- Carries a robot's spot welding gun on its adapter. The gun must return to the same place after repair.
- Datum: the tool axis on the adapter's face; y along the gun, z across.
- Adapter: face from y = -136 to 130 and z = ±102, hollow in the middle. M12 threads at y = -121 and 116, z = ±83; 8 mm dowels at (-121, 58) and (116, -58).
- Gun: two side plates, each 20 mm thick, stand on the other face with their middles at z = ±60, from y = -385 to 132. M8 threads in their edges at y = -370, -280, -170, -70 and 50.
- Load: up to 2,390 Nm of twist about the tool axis and 3,060 Nm of bending across it.
- Its mass counts against the payload.
- Spatter.
- 600 a year.

Every kilogram here is lost to the payload. In aluminium the plate weighs under 6 kg; in steel it would be nearly 17 kg. I take 6061-T6, 20 mm thick.

It is 535 x 200 mm, just longer than the side plates and just inside the adapter's width. Ten M8 screws come through from the adapter's side into the side plates' edges. They make the three plates a stiff channel.

Four M12 screws hold the plate to the adapter. The twist asks 2,390 Nm / (4 x 145 mm) = 4.1 kN of each, which friction carries at 35 kN of clamping. Bending pulls two of them with 3,060 Nm / (2 x 166 mm) = 9.2 kN each. They sit at z = ±83, outside the side plates, where a key reaches them.

Two dowels at opposite corners bring the gun back to its place. Their holes are reamed right through into the adapter.

The outline is laser cut, the holes are drilled, and both faces get a 2 mm chamfer before painting.

The model, in build123d:

```python
"""Gun base, lying on the adapter's face at z = 0: x is the brief's y, along the gun, y is the brief's z, across it, and z runs along the tool axis.
BACK_BOLTS and GUN_DOWELS are first given as (along the tool axis from the adapter's foot, brief's y, brief's z), then turned into this frame."""

import math
from typing import NamedTuple
from build123d import *

X, Y, Z = Vector(1, 0, 0), Vector(0, 1, 0), Vector(0, 0, 1)
PITCH = {3: 0.5, 4: 0.7, 5: 0.8, 6: 1.0, 8: 1.25, 10: 1.5, 12: 1.75, 16: 2.0, 20: 2.5, 24: 3.0}  # ISO 261
TAP_DRILL = {3: 2.5, 4: 3.3, 5: 4.2, 6: 5.0, 8: 6.8, 10: 8.5, 12: 10.2, 16: 14.0, 20: 17.5}
WASHER = {10: (10.5, 20, 2), 12: (13, 24, 2.5)}  # ISO 7089: bore, outside, thickness
CLEARANCE = {3: 3.4, 4: 4.5, 5: 5.5, 6: 6.6, 8: 9.0, 10: 11.0, 12: 13.5, 16: 17.5, 24: 25.0}  # ISO 273
CAP_HEAD = {3: (5.5, 2.5), 4: (7, 3), 5: (8.5, 4), 6: (10, 5), 8: (13, 6), 10: (16, 8), 12: (18, 10), 16: (24, 14)}  # ISO 4762: head, key
STOCK = 3  # on every machined face of a casting
DRAFT = 1
LEAD_IN = 0.8  # chamfer of bores, spigots and shaft ends


def place(at, way=Z):
    """A frame at a point, its z along way."""
    way = Vector(way).normalized()
    across = Y if abs(way.X) > 0.9 else X
    return Location(Plane(at, x_dir=across - way * across.dot(way), z_dir=way))


def point(frame, x=0, y=0, z=0):
    return (frame * Pos(x, y, z)).position


def heading(frame, way=Z):
    return point(frame, *way) - frame.position


def polar(r, angle):
    return r * math.cos(math.radians(angle)), r * math.sin(math.radians(angle))


def tangents(circles):
    """For circles (x, y, r) in anticlockwise order: the angles at which a belt round them meets and leaves each."""
    leaves = [math.degrees(math.atan2(b[1] - a[1], b[0] - a[0]) - math.acos((a[2] - b[2]) / math.dist(a[:2], b[:2])))
              for a, b in zip(circles, circles[1:] + circles[:1])]
    return [(meets, meets + (left - meets) % 360) for meets, left in zip(leaves[-1:] + leaves[:-1], leaves)]


def chain(arcs):
    """The face inside a row of arcs (start, middle, end) or sharp corners, joined by straight lines."""
    edges = []
    for arc, following in zip(arcs, arcs[1:] + arcs[:1]):
        if len(arc) == 3:
            edges.append(Edge.make_three_point_arc(*arc))
        if (following[0] - arc[-1]).length > 1e-6:
            edges.append(Edge.make_line(arc[-1], following[0]))
    face = Face(Wire(edges))
    return face if face.normal_at().Z > 0 else -face


def belt(circles, grow=0):
    """The outline of a belt round circles (x, y, r), or of one circle."""
    circles = [(x, y, r + grow) for x, y, r in circles]
    if len(circles) == 1:
        return Pos(*circles[0][:2]) * Face(Wire.make_circle(circles[0][2]))
    return chain([[Vector(x, y) + Vector(polar(r, t)) for t in (a, (a + b) / 2, b)] for (x, y, r), (a, b) in zip(circles, tangents(circles))])


def polygon(points, radius=0):
    """The outline through corners (x, y) or (x, y, radius), each rounded."""
    arcs = []
    for before, corner, after in zip(points[-1:] + points[:-1], points, points[1:] + points[:1]):
        at, r = Vector(*corner[:2]), corner[2] if len(corner) > 2 else radius
        back, on = (Vector(*before[:2]) - at).normalized(), (Vector(*after[:2]) - at).normalized()
        half = math.acos(max(back.dot(on), -1)) / 2
        arcs.append([at + back * (r / math.tan(half)), at + (back + on).normalized() * (r / math.sin(half) - r), at + on * (r / math.tan(half))] if r else [at])
    return chain(arcs)


def oblong(x0, x1, y0, y1, r):
    """The four corner circles of a rounded rectangle."""
    return [(x1 - r, y1 - r, r), (x0 + r, y1 - r, r), (x0 + r, y0 + r, r), (x1 - r, y0 + r, r)]


def level(axis, at):
    """The plane across an axis: (y, z) across x, (x, z) across y, (x, y) across z."""
    return {"x": Plane.YZ.offset(at), "y": Plane.XZ.offset(-at), "z": Plane.XY.offset(at)}[axis]


def slab(face, axis, low, high, edges=(0, 0), root=None, slope=DRAFT):
    """An outline extruded along an axis from low to high, the edges of its two ends rounded.
    With a root, the outline holds at that height and the walls draw in from it at the slope, or out if that is negative."""
    way = {"x": X, "y": Y, "z": Z}[axis]
    if root is None:
        solid = Solid.extrude(level(axis, low) * face, way * (high - low))
    else:
        halves = [(Solid.extrude(level(axis, root) * face, way * (end - root)), way * (end - root)) for end in (low, high) if end != root]
        halves = [half.draft([f for f in half.faces() if abs(f.normal_at().dot(way)) < 0.5], Plane(way * root, z_dir=out), slope) for half, out in halves]
        solid = halves[0].fuse(halves[1]).solid() if halves[1:] else halves[0]
    for at, radius in zip((low, high), edges):
        if radius:
            solid = solid.fillet(radius, [e for e in solid.edges() if all(abs((e @ t).dot(way) - at) < 1e-4 for t in (0, 0.5, 1))])
    return solid


def section(profile):
    """A turned piece's half section, from corners (radius, z)."""
    return Plane.XZ * polygon(profile)


def spun(profile, frame=Location()):
    return frame * Solid.revolve(section(profile), 360, Axis.Z)


def thread(male, d, pitch, start, end):
    """A thread between two points, or between two heights on z."""
    start, end = ([0, 0, p] if isinstance(p, (int, float)) else list(p) for p in (start, end))
    return {"male": male, "d": d, "pitch": pitch, "from": start, "to": end}


class Holes(NamedTuple):
    """Like holes from points along one way: drilled, reamed, or tapped to that depth; fine: the pitch of a fine thread."""
    points: list
    way: Vector
    d: float
    depth: float
    kind: str = "drilled"
    fine: float = 0

    def to(self, frame):
        return self._replace(points=[point(frame, *p) for p in self.points], way=heading(frame, self.way))

    def drill(self):
        """Diameter and full depth of the drilled hole."""
        if self.kind == "tapped":
            return self.d - self.fine if self.fine else TAP_DRILL[self.d], self.depth + 2 * PITCH[self.d]
        return (round(self.d - (0.2 if self.d < 13 else 0.5), 1), self.depth) if self.kind == "reamed" else (self.d, self.depth)

    def solids(self):
        d, deep = self.drill()
        wall = dict.fromkeys([(self.d / 2, self.depth), (d / 2, self.depth), (d / 2, deep)])
        tool = spun([(0, -0.5), (self.d / 2, -0.5), *wall, (0, deep + 0.3 * d)])
        return [place(p, self.way) * tool for p in self.points]

    def threads(self):
        return [thread(False, self.d, self.fine or PITCH[self.d], p, Vector(p) + self.way * self.depth) for p in self.points]


class Pocket(NamedTuple):
    """A milled face, bore or pocket: its floor, the circles that its wall runs round, and its height.
    band: how far inward from the wall there is metal; keep: a spigot that stays; fit: finished, with a lead-in."""
    floor: Location
    circles: list
    depth: float
    band: float = 0
    keep: float = 0
    fit: bool = False

    def to(self, frame):
        return self._replace(floor=frame * self.floor)

    def solids(self):
        r, high, inner = self.circles[0][2], self.depth, self.keep / 2
        if len(self.circles) > 1:
            return [self.floor * slab(belt(self.circles) - belt([(0, 0, inner)]) if inner else belt(self.circles), "z", 0, high)]
        mouth = [(r, high - LEAD_IN), (r + LEAD_IN, high)] if self.fit and not inner else [(r, high)]
        return [spun([(inner, 0), (r, 0), *mouth, (inner, high)], self.floor)]


def bore(floor, way, d, depth, cored=0, fit=True):
    """A round seat, open toward way, cut from a cored hole."""
    return Pocket(place(floor, way), [(0, 0, d / 2)], depth, (d - cored) / 2 if cored else 0, fit=fit)


class Bolts(NamedTuple):
    """A group of cap screws: the points under their heads, the way of their shanks, and the thickness that they clamp."""
    size: int
    length: int
    heads: list
    way: Vector
    grip: float

    def to(self, frame):
        return self._replace(heads=[point(frame, *p) for p in self.heads], way=heading(frame, self.way))

    def clear(self):
        return Holes(self.heads, self.way, CLEARANCE[self.size], self.grip + 1)

    def tapped(self, depth=None):
        depth = depth or self.length - self.grip + 2 * PITCH[self.size]
        return Holes([Vector(p) + self.way * self.grip for p in self.heads], self.way, self.size, depth, "tapped")

    def seats(self, depth=STOCK + 0.5):
        return [bore(p, -self.way, CAP_HEAD[self.size][0] + 3, depth, fit=False) for p in self.heads]

    def places(self):
        return [place(p, -self.way) for p in self.heads]

    def under(self, thickness):
        """The same group, counted from below a washer."""
        return self._replace(heads=[Vector(p) + self.way * thickness for p in self.heads], length=self.length - thickness, grip=self.grip - thickness)


def tools(cuts):
    return [solid for cut in cuts for solid in cut.solids()]


def plate(outline, thickness, holes=(), windows=()):
    """A flat piece on z = 0, with round holes and other windows."""
    with BuildPart() as piece:
        with BuildSketch():
            add(outline)
            for group in holes:
                with Locations([(p.X, p.Y) for p in group.points]):
                    Circle(group.d / 2, mode=Mode.SUBTRACT)
            for window in windows:
                add(window, mode=Mode.SUBTRACT)
        extrude(amount=thickness)
    return piece.part


ALONG_X = place((0, 0, 0), X)
DOWEL = (8, 20)
ADAPTER_HEIGHT = 95
GUN_BASE, GUN_BASE_THICKNESS = oblong(-400, 135, -100, 100, 15), 20
GUN_BASE_AT = Pos(ADAPTER_HEIGHT, 0, 0) * ALONG_X
GUN_BOLTS = Bolts(12, 45, [Vector(y, z, GUN_BASE_THICKNESS + WASHER[12][2]) for y in (-121, 116) for z in (-83, 83)], -Z, GUN_BASE_THICKNESS + WASHER[12][2])
GUN_DOWELS = [Vector(ADAPTER_HEIGHT, -121, 58), Vector(ADAPTER_HEIGHT, 116, -58)]
GUN_GAP = 100
GUN_SHEET = 20
GUN_SIDE = GUN_GAP / 2 + GUN_SHEET
GUN_CHAMFER = 2
BACK_BOLTS = Bolts(8, 35, [Vector(ADAPTER_HEIGHT, y, side * (GUN_SIDE - GUN_SHEET / 2)) for y in (-370, -280, -170, -70, 50) for side in (-1, 1)], X, GUN_BASE_THICKNESS)
GUN_BASE_HOLES = [GUN_BOLTS.under(WASHER[12][2]).clear(), *[cut.to(GUN_BASE_AT.inverse()) for cut in (BACK_BOLTS.clear(), Holes(GUN_DOWELS, X, DOWEL[0], GUN_BASE_THICKNESS + 1, "reamed"))]]


def chamfered(blank, size):
    with BuildPart() as piece:
        add(blank)
        chamfer(piece.faces().filter_by(Plane.XY).edges(), size)
    return piece.part


def base_blank():
    return plate(belt(GUN_BASE), GUN_BASE_THICKNESS)


blank = chamfered(base_blank(), GUN_CHAMFER)
cuts = GUN_BASE_HOLES

with BuildPart() as piece:
    add(blank)
    for kind in (Pocket, Holes):
        if solids := tools(c for c in cuts if isinstance(c, kind)):
            add(solids, mode=Mode.SUBTRACT)

result = piece.part
```
